A gripper's air chamber needs a front closure that also guides the piston rod. Distances run back from the floor of a recess in the head, 32.15 mm across and 2.15 mm deep; from there on the body has a 30 mm bore, with an air port starting at 7 mm. The closure carries a flanged bush, 8 x 12 x 8 mm with a 16 x 2 mm flange, loaded from the front and retained by the head. It also carries an 8 x 12 x 3 mm rod seal and a 26.7 x 1.78 mm four-lobed ring. Two nested springs, 19.3 and 14.5 mm inside and of 2.1 and 1.5 mm wire, stand on it at 7.5 and 13 mm, and the piston's front bumper lands at 15.35 mm. Air and springs press it forward with up to 635 N. The yearly need is 800.

Every feature is round about the rod, so it is turned from 6061 bar, then bored from the flange while held on its pilot. That keeps the bush in line with the body's bore.

The flange is 32 mm across and 2 mm thick and centres the head. Relieving its front to 25 mm leaves a flat ring that carries 635 N at about 2 MPa, and makes room for the bush flange, which lies 0.2 mm under the surface.

One 12 mm bore holds the bush with the seal behind it, so there is no internal groove to cut. A 30° lead-in protects the seal's lips. The ring's groove, 27.2 mm in diameter, squeezes it 21%, as a static seal can take.

Behind the pilot, steps of 18.8 and 14 mm centre the springs with 0.5 mm of play. Each is taller than its spring's wire, so the end coil can't climb off.

The model, in build123d:

```python
"""Rod guide. Z runs back along the rod from the flange's back, 2 mm behind the recess floor.

BORE_DEPTH, PISTON_Z, SEAT_Z and GUIDE_Z count from the body's front face, 0.15 mm further back.
"""

from build123d import *

LEAD_IN = 0.3
BORE_DEPTH = 52.5
CHAMBER_D = 30
SEAL_LEAD, SEAL_LEAD_ANGLE = 0.5, 30
STROKE = 3.2
FLANGE_D = 32
FLANGE_T = 2
FLANGE_END_PLAY = 0.15
FLANGE_RELIEF_D = 25
GUIDE_PLAY, GUIDE_L, GUIDE_GROOVE_Z, GUIDE_STEP_Z, GUIDE_CLEAR_D = 0.05, 5.5, 1.8, 11, 8.5
BUSH_D = 12
BUSH_L = 8
BUSH_FLANGE_T = 2
BUSH_SINK = 0.2
CUP_L = 3
CUP_ROOM = 0.5
CORD = 1.78
SEAL_GROOVE_W = 2.5
GUIDE_GROOVE_D = 27.2
PISTON_L = 16
BUMPER_T = 1.5
BUMPER_SINK = 0.9
SEAT_L = 18
OUTER_PILOT_D, INNER_PILOT_D = 18.8, 14
PISTON_Z = BORE_DEPTH - BUMPER_T + BUMPER_SINK - PISTON_L
SEAT_Z = PISTON_Z - SEAT_L
GUIDE_Z = -FLANGE_END_PLAY  # the springs hold the guide's flange down on the head; the guide's own heights count from the flange's back
GUIDE_END_Z = SEAT_Z - BUMPER_T - STROKE - GUIDE_Z
BUSH_Z = BUSH_SINK - FLANGE_T
GLAND_END_Z = BUSH_Z + BUSH_L + CUP_L + CUP_ROOM

r, flange, c = (CHAMBER_D - GUIDE_PLAY) / 2, FLANGE_D / 2, LEAD_IN
step, hub = OUTER_PILOT_D / 2, INNER_PILOT_D / 2
with BuildPart() as guide:
    # Flange, pilot, and a centring step for each spring
    with BuildSketch(Plane.XZ):
        Polygon((0, -FLANGE_T), (flange - c, -FLANGE_T), (flange, c - FLANGE_T), (flange, 0), (r, 0), (r, GUIDE_L - c), (r - c, GUIDE_L),
                (step, GUIDE_L), (step, GUIDE_STEP_Z - c), (step - c, GUIDE_STEP_Z), (hub, GUIDE_STEP_Z),
                (hub, GUIDE_END_Z - c), (hub - c, GUIDE_END_Z), (0, GUIDE_END_Z), align=None)
        with Locations((GUIDE_GROOVE_D / 2, GUIDE_GROOVE_Z)):
            Rectangle(CORD, SEAL_GROOVE_W, align=Align.MIN, mode=Mode.SUBTRACT)
    revolve(axis=Axis.Z)
    # One bore seats the bush and, behind it, the rod seal
    with Locations(Plane((0, 0, -FLANGE_T), z_dir=(0, 0, -1))):
        CounterBoreHole(GUIDE_CLEAR_D / 2, FLANGE_RELIEF_D / 2, BUSH_SINK + BUSH_FLANGE_T)
    with Locations(Plane((0, 0, BUSH_Z + BUSH_FLANGE_T), z_dir=(0, 0, -1))):
        CounterSinkHole(BUSH_D / 2, BUSH_D / 2 + SEAL_LEAD, GLAND_END_Z - BUSH_Z - BUSH_FLANGE_T, 2 * SEAL_LEAD_ANGLE)

result = guide.part
```
